Our bearing housing leaves the factory with an open grease port, and dust must stay out until the customer fits a nipple. I need something that closes it and comes off without tools.

The port is an M6 thread, 1 mm pitch, square to a flat spot face 9 mm across. That face is sunk 0.8 mm into a painted iron arch of 34 mm radius. Measured down from the spot face, the bearing's moving surface lies 7.2 mm deep, and nothing may touch it. Above the arch there is plenty of room, say 5 mm.

There's no pressure behind it, only vibration, rain and -15 to 70 °C. It should go in with a push of the thumb, since assembly has seconds for it. Quantity: 100,000 a year.

A push fit that a fingernail can undo calls for a soft, tough plastic, so this is a plug injection moulded in LDPE.

Three thin ribs, 6.05 mm across and about 0.5 mm thick, stand on a 3.6 mm stem. They fold over the crests of the M6 thread on the way in and spring out into its grooves. The stem is hollow, with a wall of 0.9 to 1.0 mm, which spares it a thick core. The collar and head together are thicker, 2.0 to 2.4 mm, so the dome may sink a little as it cools, which does a dust plug no harm. Two slides in the mould form the ribs. The stem is 5.5 mm long, so it ends 1.7 mm short of the bearing.

An 8 mm collar seats on the 9 mm spot face and closes the port. It is 1 mm high in a recess 0.8 mm deep, so the 11 mm head stands just clear of the arch and a nail gets under its rim. The head is slightly domed.

CAD program (CadQuery, mm):

```python
"""Port cap. A push-in plug, seat on z = 0: its soft ribs fold over the crests of the port's thread, and a nail lifts it by the rim."""

from math import atan2, cos, radians, sin, tan
import cadquery as cq

DRAFT = 1.5  # taken over the stem's length; the hollow runs on into the collar, so it widens toward its open end at 1.3 degrees
CAP_D, CAP_H, CAP_RIM, CAP_EDGE = 11, 1.4, 0.7, 0.5
CAP_SEAT_D, CAP_SEAT_H = 8, 1  # bears on the spot face
CAP_STEM_D, CAP_STEM_L, CAP_WALL = 3.6, 5.5, 0.9
RIBS, RIB_PITCH, RIB_D, RIB_ROOT, RIB_TIP = 3, 1.5, 6.05, 0.55, 0.45  # they spring out into the thread's grooves
SLOPE = tan(radians(DRAFT))

stem, hollow = CAP_STEM_D / 2, CAP_STEM_D / 2 - CAP_WALL
crown, rim = (0, CAP_SEAT_H + CAP_H), (CAP_D / 2, CAP_SEAT_H + CAP_RIM)

# the crown's arc is level on the axis
drop = crown[1] - rim[1]
dome_r = (rim[0] ** 2 + drop**2) / (2 * drop)
half = atan2(drop, rim[0])
dome_mid = (dome_r * sin(half), crown[1] - dome_r * (1 - cos(half)))

ribs = []
for k in range(RIBS):
    z = -RIB_PITCH * (k + 1)
    ribs += [(stem, z), (RIB_D / 2, z), (RIB_D / 2, z - RIB_TIP), (stem, z - RIB_ROOT)]

cap = (
    cq.Workplane("XZ")
    .moveTo(*crown)
    .threePointArc(dome_mid, rim)
    .polyline(
        [(CAP_D / 2, CAP_SEAT_H), (CAP_SEAT_D / 2, CAP_SEAT_H), (CAP_SEAT_D / 2, 0), (stem, 0)]
        + ribs
        + [(stem, -CAP_STEM_L), (hollow, -CAP_STEM_L), (hollow - CAP_STEM_L * SLOPE, CAP_SEAT_H), (0, CAP_SEAT_H)],
        includeCurrent=True,
    )
    .close()
    .revolve(360, (0, 0), (0, 1))
)
cap = (
    cap.edges("%CIRCLE")
    .filter(lambda e: abs(e.Center().z - rim[1]) < 1e-4)
    .fillet(CAP_EDGE)
)

result = cap
```
